- Unpowered corner of a robot's elbow: joins the elbow drive's turning flange to the forearm, at right angles.
- Datum: the drive's flange face, z = 0, on the elbow axis; x toward the forearm.
- Forearm face: x = 67, centre z = 60.8.
- Both faces: flange Ø116, pilot Ø90, M4 × 12 screws through 4 mm on Ø102, every 30° except 0° and 180°, and a 3 mm pin at 180°. On the forearm face 0° points to +z.
- Lid: Ø116, on a plane through z = 98.8 that rises 20° toward x; held by four M3 posts, 95 mm long, on Ø96 from 45°, tops at z = 111.
- Wires pass from the drive into the forearm.
- Load: 112 N m at rest, 150 N m peak, up to 355 N m in a brake stop.
- Splashes, knocks. 1,500 a year.

This corner carries the forearm's full bending but holds no drive, so it can be a hollow tee. A356, cast in a gravity die, gives the closed curved shape in one piece; the two faces, the lid's rim, the inner floor on which the posts stand and the threads are then machined, and the outside painted.

The posts' length puts the inner floor at z = 16. That thickness is useful: the M4 holes from below go 12 mm deep with their drill points' allowance, and the posts' M3 threads enter from above between them.

An 80 mm opening through the floor and another in the forearm face save weight and give the wires a wide bend. Each stays inside the Ø90 pilot, so the flanges are backed by solid metal. The wall thins from about 5 mm at the floor to 3 mm at the top by the 1.2° draft. The neck flares into the barrel to spread the bending.

The part in FreeCAD (millimetres):

```python
"""Elbow counterpart."""

import FreeCAD as App
import Part
from FreeCAD import Vector
from math import cos, radians, sin, sqrt, tan

ELBOW_STEP = 127.8
PITCH = {3: 0.5, 4: 0.7}
LEAD_IN, EDGE = 0.5, 0.3
DOWEL_GRIP = 0.02
COUPLING_ANGLES = (30, 60, 90, 120, 150, 210, 240, 270, 300, 330)
PIN_ANGLE = 180
PIN_D = 3
PIN_DEPTH = 5.5
RECESS_DEPTH = 3
WALL = 3
DRAFT = 2
ROOM_DRAFT = 1.2
STOCK = 1
NECK_UNDER, NECK_FLARE = 0.3, 0.7
POST_LOW = 16
POST_BOARD = 8
POST_STUD = 6
PLATE_T = 3.04
BOARD_T = 1.6
GUIDE_T = 1.52
PLATE_TOP = POST_LOW + PLATE_T
BOARD_Z = PLATE_TOP + POST_BOARD
GREASE_GAP = 0.8
GREASE_WEB = 1.2

# The medium joint stands on its output face at z = 0, with its lid toward +z and its port toward +x.
medium_port_z, medium_rim_z = 67, 105
r, crotch, flange = 58, 1.2, 4
slant, top = 20, 136
post_angles, post_r = (45, 135, 225, 315), 48
bolt, bolt_length, bolt_r, pilot_r = 4, 12, 51, 45
gear_z, gear_h = 9.5, 33
stack, winding = 13, 5.5
bearing_w, guide_post = 7, 8
seat_z = gear_z + gear_h
stack_z = seat_z + GREASE_GAP + GREASE_WEB + 1 + winding
wall_z = stack_z + stack + winding + 1
medium_floor = wall_z + bearing_w + 1.5
guide_z = BOARD_Z + BOARD_T + guide_post
guide_top = medium_floor + guide_z + GUIDE_T

COUNTER_DROP, COUNTER_POST, COUNTER_BORE = 2 * medium_port_z - ELBOW_STEP, 95, 80
port_z, port_x, mouth = medium_port_z - COUNTER_DROP, 67, 0
rim_z = medium_rim_z - COUNTER_DROP
floor = guide_top - COUNTER_DROP - COUNTER_POST

X, Y, Z = Vector(1, 0, 0), Vector(0, 1, 0), Vector(0, 0, 1)
FLIP = App.Placement(Vector(), App.Rotation(X, 180))


def lift(z):
    return App.Placement(Vector(0, 0, z), App.Rotation())


def polar(r, angle, z=0):
    return Vector(r * cos(radians(angle)), r * sin(radians(angle)), z)


def posts(z=0):
    return [polar(post_r, angle, z) for angle in post_angles]


def port():
    """The port's face: z points out of it, x toward the lid."""
    return App.Placement(Vector(port_x, 0, port_z), App.Rotation(Z, -Y, X, "ZXY"))


def rim():
    """The slanted face under the lid."""
    return App.Placement(Vector(0, 0, rim_z), App.Rotation(Y, -slant))


def turned(corners):
    """A half section of (r, z) corners, revolved about z."""
    points = [Vector(x, 0, z) for x, z in corners]
    section = Part.Face(Part.makePolygon(points + points[:1]))
    return section.revolve(Vector(), Z, 360)


def drilled(d, depth, at=Vector()):
    return Part.makeCylinder(d / 2, depth, at - Vector(0, 0, depth))


def tapped(d, depth, at):
    return [drilled(d, depth, at), drilled(d - PITCH[d], depth + 3 * PITCH[d], at)]


def coupling_thread():
    return bolt_length - flange + 2


def coupling_face(face):
    """Recess, ten threads and pin hole for a keyhole flange."""
    cutters = [
        drilled(2 * pilot_r, RECESS_DEPTH),
        Part.makeCone(pilot_r, pilot_r + LEAD_IN, LEAD_IN, Vector(0, 0, -LEAD_IN)),
    ]
    for angle in COUPLING_ANGLES:
        cutters += tapped(bolt, coupling_thread(), polar(bolt_r, angle))
    cutters.append(drilled(PIN_D - DOWEL_GRIP, PIN_DEPTH + 1, polar(bolt_r, PIN_ANGLE)))
    return [cutter.transformed(face.toMatrix()) for cutter in cutters]


def neck():
    """The port, which flares into the barrel: tightly in the crotch, broadly along the flanks."""
    neck_r, face = r - NECK_UNDER, port_x + 2

    def hoop(u, inside=False):
        points = []
        for angle in range(0, 360, 10):
            along, y, _ = polar(neck_r, angle)
            root = sqrt((r - NECK_UNDER / 2) ** 2 - y**2)
            flare = along / neck_r * (crotch + NECK_FLARE * y**2 / neck_r)
            x, z = root + (face - root) * (1 - u) ** 2, port_z + along + flare * u**2
            points.append(Vector(-5, y / 2, z) if inside else Vector(x, y, z))
        curve = Part.BSplineCurve()
        curve.interpolate(Points=points, PeriodicFlag=True, Parameters=[float(k) for k in range(len(points) + 1)])
        return Part.Wire([curve.toShape()])

    hoops, root = [hoop(k / 5) for k in range(6)], hoop(1, inside=True)
    flared = Part.makeLoft(hoops, False, False, False, 8)
    buried = Part.makeLoft([hoops[-1], root], False, True)
    skin = Part.Compound(flared.Faces + buried.Faces + [Part.Face(hoops[0]), Part.Face(root)])
    skin.sewShape(1e-5)
    solid = Part.Solid(skin.Shells[0])
    if not solid.isValid():
        solid.fix(1e-6, 1e-6, 1e-3)
    return solid


def tee():
    barrel = Part.makeCylinder(r, top + 20, Vector(0, 0, -10)).rotated(Vector(), Z, 180)
    body = barrel.fuse(neck()).removeSplitter()
    for face in (port(), rim(), lift(mouth) * FLIP):
        box = Part.makeBox(400, 400, 100, Vector(-200, -200, 0))
        body = body.cut(box.transformed(face.toMatrix()))
    return body


def lid_room():
    high = rim_z + r * tan(radians(slant)) + 5
    low_r = r - WALL - (high - floor) * tan(radians(ROOM_DRAFT))
    return [(0, floor), (low_r - 1.5, floor), (low_r - 1.5, floor + STOCK), (low_r, floor + STOCK + 1.5), (r - WALL, high), (0, high)]


def port_edge():
    """What the chamfer takes off round the port's face."""
    neck_r = r - NECK_UNDER
    ring = turned([(neck_r - 2 * EDGE, EDGE), (neck_r + 1, -1 - EDGE), (neck_r + 1, EDGE)])
    return ring.transformed(port().toMatrix())


def counterpart_port():
    room = Part.makeCone(COUNTER_BORE / 2 - 40 * tan(radians(DRAFT)), COUNTER_BORE / 2, 40, Vector(0, 0, -40))
    return room.transformed((port() * lift(2)).toMatrix())


body = tee()
body = body.cut(counterpart_port())
body = body.cut(port_edge())
body = body.cut(turned(lid_room()))
body = body.cut(Part.makeCylinder(COUNTER_BORE / 2, floor))
for cutter in coupling_face(port()) + coupling_face(FLIP):
    body = body.cut(cutter)
for post in posts(floor):
    for cutter in tapped(3, POST_STUD + 1, post):
        body = body.cut(cutter)

result = body.removeSplitter()
Part.show(result)
```
